Between a greased strain wave gear and its motor, a wall must carry the motor's front bearing and centre the gear. The datum is the housing's front face; forward is toward the gear.

- Housing: 91 mm recess, 2.5 mm deep, six M2 on an 85 mm circle.
- Gear brim: 91 mm bore on the datum. Its flexing diaphragm starts 2.6 mm forward, and its sleeve, 61 mm inside, runs on forward. The cam flexes the sleeve oval, by up to 0.3 mm on the radius.
- Bearing 45 × 55 × 6 mm, from 8 to 14 mm forward, free to slide. A 30 N spring and shim fill the next 1.8 mm.
- Shaft seal 45 × 52 × 4 mm, from 16.8 to 20.8 mm.
- The cam starts at 22.3 mm.
- Motor windings, 72.5 mm across, start 0.7 mm behind the datum.
- Annual quantity: 1,000.

The bearing has to stand inside the gear's sleeve, so the plate becomes a flange with a long hollow nose. Turning 6061-T6 tube suits it. Rim and bearing seat are cut in one chucking, because the rim centres the gear on the bearing's axis.

The rim is 90.99 mm and 4.5 mm long: 2.5 mm lies in the housing and 2 mm in the brim's bore. That leaves 0.6 mm to the flexing diaphragm, so the six M2 screws are countersunk.

The nose is 59 mm outside, 1 mm clear of the sleeve when that is round and at least 0.7 mm where the cam draws it inward, with 2 mm of wall over the bearing. The seat is 55.01 mm, which lets the ring slide under its 30 N spring. A 1 mm stop separates spring and seal.

Behind the web, a 76 mm hollow gives the windings about 1.7 mm of room at the side.

CAD program (OpenSCAD, mm):

```openscad
/*
Front plate. Its rim centres the gear on the housing; its nose carries the shaft seal and the floating bearing.

The part's z runs from the nose's tip toward the motor; the datum, the housing's front face, is at z = 20.8.
Z_... are depths behind the joint's output face, which lies 37.3 mm forward of the datum.
*/

$fn = 360;
eps = 0.01;

PLATE_T = 3.5;
SPLINE_T = 9;
NECK_L = 3.2;
RING_W = 18.6;
BRIM_T = 3;
Z_INNER = PLATE_T + SPLINE_T;
Z_RING = Z_INNER + NECK_L;
Z_BRIM = Z_RING + RING_W;
Z_HOUSING = Z_BRIM + BRIM_T;
EDGE = 0.3;  // broken edge
LEAD = 0.5;  // lead-in
SNUG = 0.01;  // play of the pilots and seats that centre the rigid wave generator: fine-turned, and paired by size
CLEAR = 2.4;
SINK = 4.6;

BRIM_BORE = 91;
RECESS_H = 2.5;
FRONT_BEARING = [45, 55, 6];  // 6709
SHAFT_SEAL = [45, 52, 4];
Z_FRONT = 16.5;
NOSE_TIP_D = 56;
NOSE_D = 59;
WEB_T = 2;
FRONT_HOLLOW_D = 76;
SEAL_STOP_D = 48;
SEAL_STOP_T = 1;
SEAT_MOUTH_D = 55.4;
FRONT_PCD = 85;
FRONT_SCREWS_AT = [15:60:315];
SHIM_T = 0.5;
SPRING_ROOM = 1.3;
NOSE_L = Z_HOUSING - WEB_T - Z_FRONT;
Z_SPRING = Z_FRONT + SHAFT_SEAL[2] + SEAL_STOP_T;
Z_SHIM = Z_SPRING + SPRING_ROOM;
Z_FRONT_BEARING = Z_SHIM + SHIM_T;
Z_COLLAR = Z_FRONT_BEARING + FRONT_BEARING[2];
FRONT_L = NOSE_L + WEB_T + RECESS_H;
SEAT_FROM = Z_SPRING - Z_FRONT;
SEAT_TO = Z_COLLAR + 1 - Z_FRONT;

// Corners: diameter, z and, where the corner is cut, the chamfer
FRONT_OUTSIDE = [
    [NOSE_TIP_D, 0, LEAD],
    [NOSE_TIP_D, SHAFT_SEAL[2] - 2],
    [NOSE_D, SHAFT_SEAL[2]],
    [NOSE_D, NOSE_L],
    [BRIM_BORE - SNUG, NOSE_L, EDGE],
    [BRIM_BORE - SNUG, FRONT_L, EDGE]
];
FRONT_INSIDE = [
    [SHAFT_SEAL[1], 0, LEAD],
    [SHAFT_SEAL[1], SHAFT_SEAL[2]],
    [SEAL_STOP_D, SHAFT_SEAL[2]],
    [SEAL_STOP_D, SEAT_FROM],
    [FRONT_BEARING[1] + SNUG, SEAT_FROM],
    [FRONT_BEARING[1] + SNUG, SEAT_TO],
    [SEAT_MOUTH_D, SEAT_TO + 1],
    [SEAT_MOUTH_D, NOSE_L + WEB_T, LEAD],
    [FRONT_HOLLOW_D, NOSE_L + WEB_T],
    [FRONT_HOLLOW_D, FRONT_L, EDGE]
];

function reversed(list) = [for (k = [len(list) - 1:-1:0]) list[k]];

function point(corner) = [corner[0] / 2, corner[1]];

function toward(p, q, distance) = p + (q - p) * distance / norm(q - p);

// Points [radius, z] round a closed section, with its chamfers.
function outline(corners) = [
    for (k = [0:len(corners) - 1])
        let (
            n = len(corners),
            corner = corners[k],
            p = point(corner),
            before = point(corners[(k + n - 1) % n]),
            after = point(corners[(k + 1) % n])
        )
        each len(corner) == 2
            ? [p]
            : [toward(p, before, corner[2]), toward(p, after, corner[2])]
];

// Places on a circle.
module around(pcd, angles, z = 0) {
    for (a = angles)
        rotate([0, 0, a])
            translate([pcd / 2, 0, z])
                children();
}

// Countersunk at z = 0, pointing toward +z.
module countersunk_hole(d, sink_d, depth) {
    translate([0, 0, -eps]) {
        cylinder(h = depth + eps, d = d);
        cylinder(h = sink_d / 2 + eps, r1 = sink_d / 2 + eps, r2 = 0);
    }
}

difference() {
    rotate_extrude()
        polygon(outline(concat(FRONT_OUTSIDE, reversed(FRONT_INSIDE))));
    around(FRONT_PCD, FRONT_SCREWS_AT, NOSE_L)
        countersunk_hole(CLEAR, SINK, FRONT_L);
}
```
